This removable front closes the machine compartment of a shop freezer, lets in at least 300 cm² of cooling air, and sheds spilt drinks. From the cabinet's centreline, front face and floor, it fills x ±342.5 and z 95 to 407, with its face at y -60, flush with the door; brackets inside its ends take 4.2 mm screws at y -12, z 210 and 290; a controller with a 180 × 52 mm bezel, centred at x -156, z 372, stays on the cabinet; and a hinge plate behind the top edge reaches y -6.4. It carries a 19 mm lock with 16 mm flats at x 216, z 393, whose 35 × 4 mm cam turns up through the top at y -45 to -41. Staff remove it for cleaning, and 3,000 a year are wanted.

Air, a lock and easy removal all meet in one front, so I make it a shallow tray of 0.91 mm low-carbon steel. Its sides reach back to y -1 and take the four screws. The top flange stops at y -8, clear of the hinge.

Four louvres, each 556 × 30 mm and 11 mm deep, open downward, so a spill runs over them. Each gives about 10 × 545 mm, or 220 cm² together. The bottom flange is only 20 mm deep, and the gap behind it adds about 260 cm². The louvres are 45 mm apart, which leaves 15 mm of flat sheet between them.

A 182 × 54 mm window passes over the controller, so no wire is attached to the grille. The lock hole has flats, to stop the barrel turning, and a 7 mm wide slot in the top lets its cam rise.

A turret punches and louvres the blank; it is then braked and coated black. No large press tool is needed for 3,000 a year.

CAD program (FreeCAD, mm):

```python
"""Grille."""

import FreeCAD as App
import Part
from FreeCAD import Vector

W = 685
NOSE = 60
BASE_Z = 95
PANEL = 0.91
LAP = 20
CORNER = 2.5
CLEAR = 4.5
GRILLE_Z = 407
BRACKET_ZS = (250, 1946)
BRACKET_PITCH = 80
BRACKET_Y = -12
LOUVRE_L, LOUVRE_W, LOUVRE_H, LOUVRE_PITCH, LOUVRE_Z, LOUVRES = 556, 30, 11, 45, 171, 4
CONTROL_X = -156
CONTROL_Z = 372
CONTROL_W = 170
CONTROL_H = 42
BEZEL = 5
LOCK_X = 216
LOCK_Z = 393
LOCK_D = 19
LOCK_FLAT = 16
LOCK_L = 15
CAM_L = 35
CAM_T = 4
CAM_Y = LOCK_L + 0.2 - NOSE

PANEL_SCREWS = [(BRACKET_Y, BRACKET_ZS[0] + k * BRACKET_PITCH / 2) for k in (-1, 1)]

X = Vector(1, 0, 0)
Y = Vector(0, 1, 0)
Z = Vector(0, 0, 1)


def block(x0, x1, y0, y1, z0, z1):
    return Part.makeBox(x1 - x0, y1 - y0, z1 - z0, Vector(x0, y0, z0))


def round_front(box, axis, radius):
    """Fillet the two edges of the front face that run along axis."""
    front_y = min(v.Y for v in box.Vertexes)
    edges = []
    for edge in box.Edges:
        a, b = [v.Point for v in edge.Vertexes]
        if max(a.y, b.y) < front_y + 1e-6 and (b - a).cross(axis).Length < 1e-6:
            edges.append(edge)
    return box.makeFillet(radius, edges)


# front and sides, bent with an inside radius of PANEL
sides = round_front(
    block(-W / 2, W / 2, -NOSE, -1, BASE_Z + CORNER, GRILLE_Z - CORNER), Z, 2 * PANEL
).cut(
    round_front(block(PANEL - W / 2, W / 2 - PANEL, PANEL - NOSE, 0, BASE_Z, GRILLE_Z), Z, PANEL)
)

# front, top and bottom lap
front = round_front(
    block(CORNER - W / 2, W / 2 - CORNER, -NOSE, -8, BASE_Z, GRILLE_Z), X, 2 * PANEL
).cut(
    round_front(block(-W / 2, W / 2, PANEL - NOSE, 0, BASE_Z + PANEL, GRILLE_Z - PANEL), X, PANEL)
)
front = front.cut(block(-W / 2, W / 2, LAP - NOSE, 0, BASE_Z - 1, BASE_Z + 2 * PANEL))  # open below for air

grille = sides.fuse(front).removeSplitter()

# hoods, open downward
hood = Part.makeWedge(
    -LOUVRE_L / 2, 0, -LOUVRE_W / 2,
    -LOUVRE_W / 2, LOUVRE_H - LOUVRE_L / 2,
    LOUVRE_L / 2, LOUVRE_H, LOUVRE_W / 2,
    -LOUVRE_W / 2, LOUVRE_L / 2 - LOUVRE_H,
).rotated(Vector(0, 0, 0), Z, 180)
for k in range(LOUVRES):
    louvre = hood.translated(Vector(0, -NOSE, LOUVRE_Z + k * LOUVRE_PITCH))
    grille = grille.fuse(louvre).cut(louvre.translated(Vector(0, PANEL, 0)))

# double-D hole for a 19 mm cam lock
lock = Part.makeCylinder(
    LOCK_D / 2 + 0.1, 2 * PANEL, Vector(LOCK_X, -NOSE - PANEL, LOCK_Z), Y
).common(
    block(
        LOCK_X - LOCK_FLAT / 2 - 0.1, LOCK_X + LOCK_FLAT / 2 + 0.1,
        -NOSE - 2 * PANEL, -NOSE + 2 * PANEL,
        LOCK_Z - LOCK_D, LOCK_Z + LOCK_D,
    )
)

# it comes off over the controller, with no wire on it
control_w = CONTROL_W + 2 * BEZEL + 2
control_h = CONTROL_H + 2 * BEZEL + 2
control = block(
    CONTROL_X - control_w / 2, CONTROL_X + control_w / 2,
    -NOSE - PANEL, -NOSE + PANEL,
    CONTROL_Z - control_h / 2, CONTROL_Z + control_h / 2,
)

# the cam rises through it
cam = block(LOCK_X - CAM_L, LOCK_X + 10, CAM_Y - 1.5, CAM_Y + CAM_T + 1.5, GRILLE_Z - 2, GRILLE_Z)

screws = [Part.makeCylinder(CLEAR / 2, 2 * W, Vector(-W, y, z), X) for y, z in PANEL_SCREWS]

result = grille
for tool in [lock, control, cam] + screws:
    result = result.cut(tool)
result = result.removeSplitter()
Part.show(result)
```
